In a rover's lever drive this part closes the reducer and carries its motor; two are needed a year. Taking the reducer ring's outer face as datum, the ring is 135 mm in diameter and 17 mm thick, with twelve M6 screws on a 120 mm circle that clamp it to a 142 mm drum ending 12 mm below the datum, while a 31.4 mm hub turns inside and stands 7.4 mm above it. The gearhead's face lies at 16.4 mm, with a 32 mm pilot and four M4 threads on a 40 mm circle; a motor cover with a 106 mm flange and four M4 screws on a 95 mm circle stands on the same plane, the motor weighs 0.9 kg, and dust must stay out.

Ring and gearhead must share one axis, so I turn the plate from aluminium 6061-T6 with the ring's recess and the gearhead's bore in one chucking, from the reducer's side. A second chucking faces the motor's side and cuts the bevel.

On the reducer's side a 135 mm recess, 5 mm deep, centres on the ring. Its skirt stops 7 mm short of the drum, so the twelve long screws clamp the ring itself and not the two housings. A 106 mm cavity behind it leaves 1 mm over the turning hub.

The floor is 8 mm thick. At 3 g the motor brings only 27 N to it, and the M4 threads for the cover use the full thickness. The 32 mm bore takes the gearhead's pilot. A bevel runs from the 142 mm rim to 134 mm at the face and still leaves a flat seat under the M6 heads. Holes are drilled in a jig, and the part is anodised.

The part in build123d (millimetres):

```python
"""Motor plate. z runs along the drive's axis toward the motor; the reducer ring's outer face, the brief's datum, is at z = 115.6."""

import math
from collections import namedtuple
from build123d import *

Z = Vector(0, 0, 1)
PITCH = {2.5: 0.45, 3: 0.5, 4: 0.7, 5: 0.8, 6: 1, 8: 1.25, 10: 1.5, 12: 1.5}  # ISO coarse threads, and the fine one of a cable gland
CLEARANCE = {2.5: 2.9, 3: 3.4, 4: 4.5, 5: 5.5, 6: 6.6, 8: 9, 10: 11}  # ISO 273, medium
CAP = "ISO4762"
SUNK = "ISO10642"
FITTED = "ISO7379"
LEAD_IN = 0.5  # chamfer on turned edges and bearing seats
Screws = namedtuple("Screws", "kind d length grip spots nuts", defaults=[False])  # grip: what lies between head and thread


def sin(angle):
    return math.sin(math.radians(angle))


def cos(angle):
    return math.cos(math.radians(angle))


def facing(way, *points):
    """Places on a face that looks that way."""
    return [Plane(point, z_dir=way).location for point in points]


def bolt_circle(d, count, z, way=Z, start=0):
    return facing(way, *[(d / 2 * cos(a := start + 360 * k / count), d / 2 * sin(a), z) for k in range(count)])


Wave = namedtuple("Wave", "od width pcd hole length pitch boss bore boss_pcd proud hub shaft key keyway screw")
WALK_WAVE = Wave(135, 17, 120, 6.6, 53, 101.6, 64, 32, 50, 7.4, 31.4, 14, 5, 2.3, 6)  # cup set 40, 160 to 1
Motor = namedtuple("Motor", "gearhead motor brake encoder pilot pcd")  # each stage as diameter and length
WALK_MOTOR = Motor((52, 40), (68, 28), (56, 16), (40, 10), 32, 40)


def cup_depth(wave):
    return wave.length - wave.width - wave.proud


BLOCK_W = 84
DRUM_D, FORK_T = 142, 15
FORK_FACE = BLOCK_W / 2 + FORK_T
SHAFT_HEAD = 70
SPLINE_SEAT = SHAFT_HEAD + cup_depth(WALK_WAVE)
MOTOR_PLATE_FACE = 132
MOTOR_PLATE_T = 8
DRUM_SCREWS = Screws(CAP, 6, 90, MOTOR_PLATE_FACE - FORK_FACE, bolt_circle(WALK_WAVE.pcd, 12, MOTOR_PLATE_FACE))
WALK_MOTOR_SCREWS = Screws(CAP, 4, 16, MOTOR_PLATE_T, bolt_circle(WALK_MOTOR.pcd, 4, MOTOR_PLATE_FACE - MOTOR_PLATE_T, -Z, 45))
CAN_SCREWS = Screws(CAP, 4, 12, 4, bolt_circle(95, 4, MOTOR_PLATE_FACE + 4, start=45))
DOWN = (Align.CENTER, Align.CENTER, Align.MAX)


def drill(d, spots, depth):
    with Locations(*spots):
        Cylinder(d / 2, depth, align=DOWN, mode=Mode.SUBTRACT)


def deeper(spots, depth):
    return [spot * Pos(0, 0, -depth) for spot in spots]


def clearance_holes(*sets):
    for screws in sets:
        drill(screws.d + 2 if screws.kind == FITTED else CLEARANCE[screws.d], screws.spots, screws.grip)
        if screws.kind == SUNK:
            with Locations(*screws.spots):
                Cone(screws.d / 2, 1.12 * screws.d, 0.62 * screws.d, align=DOWN, mode=Mode.SUBTRACT)


def thread_depth(screws):
    return math.ceil(screws.length - screws.grip + 2 * PITCH[screws.d])


def tapped_holes(*sets):
    for screws in sets:
        mouths, pitch = deeper(screws.spots, screws.grip), PITCH[screws.d]
        drill(screws.d, mouths, thread_depth(screws))
        drill(round(screws.d - pitch, 1), mouths, thread_depth(screws) + 2 * pitch)


def outline(points, plane=Plane.XY, radius=0):
    with BuildSketch(plane) as shape:
        Polygon(*points, align=None)
        if radius:
            fillet(shape.vertices(), radius)
    return shape.sketch


def turn(*points, edge=LEAD_IN):
    """Revolves a half section, given anticlockwise as (diameter, z). Square outside corners get the lead-in, unless a point is marked sharp by a third value."""
    corners, section = [Vector(p[0] / 2, p[1]) for p in points], []
    for point, before, here, after in zip(points, corners[-1:] + corners, corners, corners[1:] + corners[:1]):
        come, go = here - before, after - here
        cut = min(edge, come.length / 2.5, go.length / 2.5)
        if here.X and len(point) == 2 and come.normalized().cross(go.normalized()).Z > 0.99:
            section += [here - come.normalized() * cut, here + go.normalized() * cut]
        else:
            section.append(here)
    revolve(outline([(p.X, p.Y) for p in section], Plane.XZ), axis=Axis.Z)


top, floor = SPLINE_SEAT + WALK_WAVE.width, MOTOR_PLATE_FACE - MOTOR_PLATE_T
with BuildPart() as cover:
    turn((WALK_MOTOR.pilot, floor), (106, floor), (106, top), (WALK_WAVE.od, top), (WALK_WAVE.od, top - 5), (DRUM_D, top - 5), (DRUM_D, MOTOR_PLATE_FACE - 4), (DRUM_D - 8, MOTOR_PLATE_FACE), (WALK_MOTOR.pilot, MOTOR_PLATE_FACE))
    clearance_holes(DRUM_SCREWS, WALK_MOTOR_SCREWS)
    tapped_holes(CAN_SCREWS)

result = cover.part
```
